A ham's shank is gripped between two fixed spikes and the end of this screw, which is wound in by hand. 3,000 are needed a year.

- It runs radially through a steel sleeve with an M8 x 1.25 thread, from 38.5 to 46.5 mm from the sleeve's axis.
- The spikes' tips lie 26 mm beyond that axis, on the far side.
- Shanks are 30 to 50 mm thick, hard and greasy, and must not slip off its end.
- A crank of 6 mm stainless wire is welded to the outer end. Its last 12 mm are straight and in line with the screw.
- The hand gives up to 30 N at 48 mm from the screw's axis.
- As the sleeve turns, the screw passes the end of an arm, which is 11 mm from the screw's axis.
- Salt, fat, contact with food.

For a 30 mm shank the tip must come within about 4 mm of the sleeve's axis, and for thin or soft ones further. With thread up to 56 mm from the tip, it can go 9 mm past the axis, which closes the gap to 17 mm. The whole screw is 71 mm long.

The end is a 6 mm long cone with a 0.8 mm tip, which bites into the shank instead of sliding on the fat.

The crank's wire enters a socket 6.1 mm wide and 12 mm deep, which lines it up for welding. In an 8 mm shank the socket's wall would be 0.95 mm. So the outer 13 mm are 9 mm thick, with a 1.45 mm wall, and still clear the arm by 6.5 mm. The thread stops 15 mm short of the mouth, away from the weld's heat.

Stainless 304 suits food and salt. The screw is turned from 9 mm bar, with a centre supporting it while the thread is cut.

The model, in FreeCAD:

```python
"""Shank screw. Point at z = 0."""

import FreeCAD as App
import Part
from FreeCAD import Vector

EDGE = 0.5  # chamfer on turned pieces
SCREW_D = 8
SCREW_L = 71
SCREW_POINT, SCREW_TIP = 6, 0.8  # bites into the shank
STUB_D, STUB_L = 9, 13
SOCKET_D, SOCKET_L = 6.1, 12


def turned(*outline):
    """A solid about Z from (radius, z) corners."""
    points = [Vector(r, 0, z) for r, z in outline]
    face = Part.Face(Part.makePolygon(points + points[:1]))
    return face.revolve(Vector(0, 0, 0), Vector(0, 0, 1), 360)


stub = SCREW_L - STUB_L
screw = turned((0, 0), (SCREW_TIP / 2, 0), (SCREW_D / 2, SCREW_POINT), (SCREW_D / 2, stub), (STUB_D / 2, stub + EDGE),
               (STUB_D / 2, SCREW_L - EDGE), (STUB_D / 2 - EDGE, SCREW_L), (0, SCREW_L))
screw = screw.cut(Part.makeCylinder(SOCKET_D / 2, SOCKET_L, Vector(0, 0, SCREW_L - SOCKET_L)))

result = screw
Part.show(result)
```
